- The upper half of a clamp on a drone's cross brace. It carries a battery tray above, and holds a lower half from which a store rack hangs.
- Datum: the brace's axis; the brace is a 20 mm round tube, which may not be drilled here.
- Tray: 2 mm sheet, underside 14 mm above the datum, with 4.5 mm holes 26 mm to each side of the brace.
- Lower half: its top face is 0.5 mm below the datum. Two M4 screws come up through it, 16 mm to each side.
- In a hard landing: about 70 N down from the tray, and 150 N down from the rack.
- Must not slide or turn on the tube under engine vibration.
- 240 pieces a year.

Both neighbours are screwed to this piece, so it holds all the threads: four M4 holes in a line, at ±16 and ±26 mm. They are tapped right through, which is simpler than blind holes. The lower screws have over 10 mm of thread, far more than 150 N asks.

The block is 64 mm long, which leaves 4 mm of metal outside the last holes, and 16 mm wide. Over the tube it is 4 mm thick. The holes at ±16 leave 4 mm to the bore, close enough for the screws to pull straight round the tube.

The split face stops 0.5 mm above the tube's axis. With the lower half that leaves a 1 mm gap, so the screws squeeze the tube before the halves can meet. That grip stops sliding and turning without a hole in the brace.

The profile is the same through the whole width, so it is milled lying flat from 6061 plate, then drilled and tapped in a jig.

The model, in build123d:

```python
"""Upper clamp."""

from build123d import *

CLAMP_GAP = 1
BRACE_D = 20
CLAMP_W = 16
CLAMP_SCREW_Y = 16
CLAMP_TOP = 14
UPPER_CLAMP_L = 64
TRAY_SCREW_Y = 26
UP = (Align.CENTER, Align.CENTER, Align.MIN)
CUT = Mode.SUBTRACT


def barrel(d, a, b, mode=Mode.ADD):
    """A cylinder from point a to point b, in the part that is being built."""
    with Locations(Plane(a, z_dir=Vector(b) - Vector(a))):
        Cylinder(d / 2, (Vector(b) - Vector(a)).length, align=UP, mode=mode)


def drill(d, spots, z0, z1):
    with Locations(*[(x, y, z0) for x, y in spots]):
        Cylinder(d / 2, z1 - z0, align=UP, mode=CUT)


def block(x0, x1, y0, y1, z0, z1, mode=Mode.ADD):
    with Locations(((x0 + x1) / 2, (y0 + y1) / 2, (z0 + z1) / 2)):
        Box(abs(x1 - x0), abs(y1 - y0), abs(z1 - z0), mode=mode)


CLAMP_SCREWS, TRAY_SCREWS = ([(0, -y), (0, y)] for y in (CLAMP_SCREW_Y, TRAY_SCREW_Y))


def clamp_half(length, z0, z1):
    with BuildPart() as half:
        block(-CLAMP_W / 2, CLAMP_W / 2, -length / 2, length / 2, z0, z1)
        barrel(BRACE_D, (-CLAMP_W, 0, 0), (CLAMP_W, 0, 0), CUT)
    return half.part


with BuildPart() as clamp:
    add(clamp_half(UPPER_CLAMP_L, CLAMP_GAP / 2, CLAMP_TOP))
    drill(4, CLAMP_SCREWS + TRAY_SCREWS, 0, CLAMP_TOP)

result = clamp.part
```
